A robot's link arm has a cable channel down one side, and it needs a lid. Datum is the middle of the channel's flat face, y along the arm.

The channel is 84 wide and 154 deep, and runs on past both ends of the lid so that the conduits can leave. The flat land along both sides is 122 wide overall and 700 long, in cast iron that can be drilled and tapped anywhere.

Two conduit holders hang inside the channel from the lid, at y = -300 and y = 270. Each has two M6 threads 62 mm apart across the channel, and pulls with up to 150 N as the arm swings. The lid comes off when cables are changed. Dusty hall, 1,000 a year.

A flat lid is enough, since the land is flat and the holders bring their own depth. It is 116 x 690, a little inside the land all round, and covers 16 mm of iron on each side of the channel.

Eight M5 screws stand in two rows at x = ±51, in the middle of the land's side strips. They are about 220 mm apart along the arm. The end ones sit at y = ±325, close to the holders, where the pull is.

With 75 N at each holder screw, 20 mm in from the row, 60 mm of 2 mm sheet sees under 40 MPa. S235 carries that easily. The lid is laser-cut with all its holes in one pass and needs no bend. Corners are rounded to 6 mm.

CAD program (FreeCAD, mm):

```python
"""Cable cover."""

import FreeCAD as App
import Part
from FreeCAD import Vector

CLEARANCE = {3: 3.4, 4: 4.5, 5: 5.5, 6: 6.6, 8: 9, 10: 11, 12: 13.5, 16: 17.5, 24: 25}


def pair(apart, x=0, y=0):
    return [(x - apart / 2, y), (x + apart / 2, y)]


CABLE_COVER = (116, 690, 2)
CABLE_COVER_BOLTS = [(x, y) for x in (-51, 51) for y in (-325, -110, 110, 325)]
HOLDER_BOLTS, LINK_HOLDERS = pair(62), (-300, 270)


def oblong(w, h, thick, r):
    box = Part.makeBox(w, h, thick, Vector(-w / 2, -h / 2, 0))
    corners = [e for e in box.Edges if abs(e.BoundBox.ZLength - thick) < 0.01]
    return box.makeFillet(r, corners)


def pierced(plate, thick, *holes):
    """The plate less holes, each (diameter, places)."""
    tools = [Part.makeCylinder(d / 2, thick + 2, Vector(x, y, -1)) for d, at in holes for x, y in at]
    return plate.cut(tools)


def cable_cover():
    w, h, thick = CABLE_COVER
    holes = (CLEARANCE[5], CABLE_COVER_BOLTS), (CLEARANCE[6], [(x, y) for x, _ in HOLDER_BOLTS for y in LINK_HOLDERS])
    return pierced(oblong(w, h, thick, 6), thick, *holes)


result = cable_cover()
Part.show(result)
```
